Please design the small half of a compound gear for a servo. It turns freely on a fixed, hardened 1.99 mm pin, at up to about 4,100 rpm, in grease.

Heights are from the face of the bush that it runs on:

- It carries a brass wheel, 1.2 mm thick with a 2.75 JS7 bore, which lies next to the bush and drives it. The joint must never slip.
- It drives a steel wheel of module 0.3, 49 teeth, 20° pressure angle, profile shift −0.4, on a pin 9.0 mm away. That wheel's teeth lie between z 1.6 and 3.0.
- The next gear on the same pin begins at z 3.4.

With the motor stalled, 37 mN m passes through. We build 10,000 servos a year, one of these in each.

The centres settle the tooth count: 2 x 9.0 / 0.3 − 49 = 11. Eleven teeth would be undercut at 20°, so I shift the profile +0.4. That cancels the wheel's shift and keeps the centres true.

At a stall the teeth carry 37 / 1.65 = 22 N. On 1.4 mm of shared face, with a form factor of 0.3, that is about 180 MPa. I use 16MnCr5: turned, reamed, hobbed and case-hardened.

The teeth are 2.1 mm long, so they cover the wheel's face wherever the gears float. They stand on a 2.77 mm spigot, ground to js6, which is 0.012 to 0.028 mm tight in the brass wheel. The tooth ends form its shoulder.

The bore is 2.03 mm, 0.04 mm over the pin, because it closes slightly when the wheel is pressed on. That leaves 0.38 mm of steel under the tooth roots.

The part in build123d (millimetres):

```python
"""First pinion."""

from math import acos, cos, pi, radians, sin, tan
from build123d import *

MESH_2 = (0.3, 11, 49, 0.05)
PRESSURE_ANGLE, SHIFT = 20, 0.4  # pinions are shifted out, wheels in
PINION_BACKLASH = 0.01  # the rest comes off the wheel's teeth


def pinion_of(mesh):
    return mesh[0], mesh[1], SHIFT, PRESSURE_ANGLE, PINION_BACKLASH


def tip_d(gear):
    return gear[0] * (gear[1] + 2 + 2 * gear[2])


def root_d(gear):
    return tip_d(gear) - 4.5 * gear[0]


GEAR_BORE = 2.03  # it closes a little as the wheel is pressed on; reamed before hardening and not honed
EDGE = 0.1  # broken edges of small turned pieces
FIRST_FACE, FIRST_PINION_FACE, FIRST_SEAT = 1.2, 2.1, 2.75
PRESS = 0.02
BOTTOM = (Align.CENTER, Align.CENTER, Align.MIN)
CUT = Mode.SUBTRACT


def level(z):
    return Plane.XY.offset(z)


def discs(d, z, places=((0, 0),), x=0):
    with BuildSketch(level(z)) as sketch:
        with Locations(*[(x + px, py) for px, py in places]):
            Circle(d / 2)
    return sketch.sketch


def teeth(gear, z=0):
    """Involute teeth, the first one on +x. gear: module, teeth, shift, pressure angle, backlash."""
    module, count, shift, angle, backlash = gear
    angle = radians(angle)
    base, tip, root = module * count / 2 * cos(angle), tip_d(gear) / 2, root_d(gear) / 2
    start = max(base, root)
    pitch_half = (pi / 2 + 2 * shift * tan(angle) - backlash / module) / count

    def flank(r, side, turn):
        roll = acos(min(base / r, 1))
        a = turn + side * (pitch_half + tan(angle) - angle - tan(roll) + roll)
        return r * cos(a), r * sin(a)

    def polar(r, a):
        return r * cos(a), r * sin(a)

    with BuildSketch(level(z)) as sketch:
        with BuildLine():
            for k in range(count):
                turn, step = 2 * pi * k / count, 2 * pi / count
                ThreePointArc(*[flank(r, -1, turn) for r in (start, (start + tip) / 2, tip)])
                ThreePointArc(flank(tip, -1, turn), polar(tip, turn), flank(tip, 1, turn))
                ThreePointArc(*[flank(r, 1, turn) for r in (tip, (start + tip) / 2, start)])
                ThreePointArc(flank(start, 1, turn), polar(root, turn + step / 2), flank(start, -1, turn + step))
        make_face()
    return sketch.sketch


mesh = MESH_2
face = FIRST_PINION_FACE
seat = FIRST_SEAT
spigot = FIRST_FACE

with BuildPart() as pinion:
    Cylinder((seat + PRESS) / 2, spigot, align=BOTTOM)
    chamfer(pinion.edges().sort_by(Axis.Z)[0], EDGE)
    extrude(teeth(pinion_of(mesh), spigot), face)
    extrude(discs(GEAR_BORE, 0), spigot + face, mode=CUT)

result = pinion.part
```
